- Weather cover over the central bay of a heavy drone. Two people lift it off by hand for service.
- Datum: centre of the rim's underside; x across, y along.
- It rests on eight M5 nut heads at (±339, ±150) and (±200, ±439), with foam between them. The hand screws have 15 mm washers.
- Neighbouring covers begin at x = ±358, and the roof ends at y = ±470.
- Wiring below rises 100 mm over the middle 290 x 580 mm and 85 mm over 410 x 630 mm; outside that it slopes down to the rim.
- A flat antenna, 170 mm across, sits on top at the centre. Its 11.4 mm neck passes through.
- The frame below is aluminium. Sun, rain and rotor wash.
- 30 a year.

At 30 a year a large light shell suits vacuum forming, which needs one simple mould. ASA stands sunlight without paint. A 2 mm sheet thins to about 1.7 mm in the shell and 1.6 mm in the rim.

The rim is 694 x 894 mm, which clears the neighbouring covers by 11 mm a side. From it the wall rises 21 mm, leaning 13° so that the shell leaves the mould. Above a shoulder the flanks slope in at over 40° to a flat top 161 mm up inside. That clears the wiring and seats the antenna, whose neck has a 12 mm hole. Rounded edges keep the sheet from thinning sharply. The edge where the wall meets the rim has a 3 mm radius on the inside and 1.3 mm on the outside: left sharp, the sheet would thin and crack there first. That leaves over 5 mm of flat rim between the radius and the nut heads.

ASA grows more than aluminium: over the 878 mm between end screws, about 1.8 mm more for 30 °C. The eight screw holes are therefore 7 mm, with 1 mm of play all round an M5.

The part in CadQuery (millimetres):

```python
"""Canopy."""

import math
import cadquery as cq

BAY_X = 345
BAY_Y = 445
NUT_INSET = 6
COVER_HOLE = 7
CANOPY_SCREW_Y = 150
CANOPY_SCREW_X = 200
SHELL_T = 1.7
SHELL_FILLET = 6
RIM_FILLET = 3  # inside, where the wall meets the rim
CANOPY_ROWS = ((0, 326, 426, 30), (21, 321, 421, 28), (28, 288, 383, 30), (161, 168, 233, 25))  # inside: height, half width, half length, corner
CANOPY_FLANGE = (347, 447, 30, 1.6)  # half width, half length, corner, and the thickness that forming leaves
ANTENNA_HOLE = 12


def polar(r, angle):
    return r * math.cos(math.radians(angle)), r * math.sin(math.radians(angle))


def four(x, y):
    return [(x, y), (-x, y), (-x, -y), (x, -y)]


CANOPY_SCREWS = four(BAY_X - NUT_INSET, CANOPY_SCREW_Y) + four(CANOPY_SCREW_X, BAY_Y - NUT_INSET)


def dome(rows, grow=0, foot=0):
    """The faceted body inside a formed cover, or with grow its outside, which starts on a flange as thick as foot."""
    def moved(k, i):
        """How far the corner of row k moves out and up in the section across axis i."""
        slopes = [math.atan2(a[i] - b[i], b[0] - a[0]) for a, b in zip(rows, rows[1:])] + [math.pi / 2]
        if k == 0:
            return (grow - foot * math.sin(slopes[0])) / math.cos(slopes[0]), foot
        below, above = slopes[k - 1], slopes[k]
        reach = grow / math.cos((above - below) / 2)
        return polar(reach, math.degrees(above + below) / 2)

    sections = []
    for k, (z, half_w, half_l, corner) in enumerate(rows):
        section = (
            cq.Sketch()
            .rect(2 * (half_w + moved(k, 1)[0]), 2 * (half_l + moved(k, 2)[0]))
            .vertices()
            .fillet(corner + grow)
            .reset()
        )
        sections.append(section.moved(cq.Location((0, 0, z + moved(k, 1)[1]))))
    body = cq.Workplane("XY").placeSketch(*sections).loft(ruled=True)
    level = body.edges().filter(
        lambda e: abs(e.startPoint().z - e.endPoint().z) < 0.01 and e.Center().z > grow + 1
    )
    return level.fillet(SHELL_FILLET + grow)


CANOPY_HOLES = [(x, y, 0, COVER_HOLE) for x, y in CANOPY_SCREWS] + [(0, 0, CANOPY_ROWS[-1][0], ANTENNA_HOLE)]
rows = CANOPY_ROWS
flange = CANOPY_FLANGE
holes = CANOPY_HOLES

outside, inside, thickest = dome(rows, SHELL_T, flange[3]), dome(rows), max(SHELL_T, flange[3])
cover = (
    cq.Workplane("XY")
    .rect(2 * flange[0], 2 * flange[1])
    .extrude(flange[3])
    .edges("|Z")
    .fillet(flange[2])
    .union(outside)
    .cut(inside)
)
for n, radius in enumerate((RIM_FILLET, RIM_FILLET - SHELL_T)):  # under the rim, then on top, so that the sheet keeps its thickness
    rim = sorted(cover.faces("|Z").vals(), key=lambda f: f.Center().z)[n]
    cover = cover.newObject(rim.innerWires()[0].Edges()).fillet(radius)
for x, y, z, d in holes:
    cover = cover.cut(cq.Workplane("XY", origin=(x, y, z)).circle(d / 2).extrude(thickest))

result = cover
```
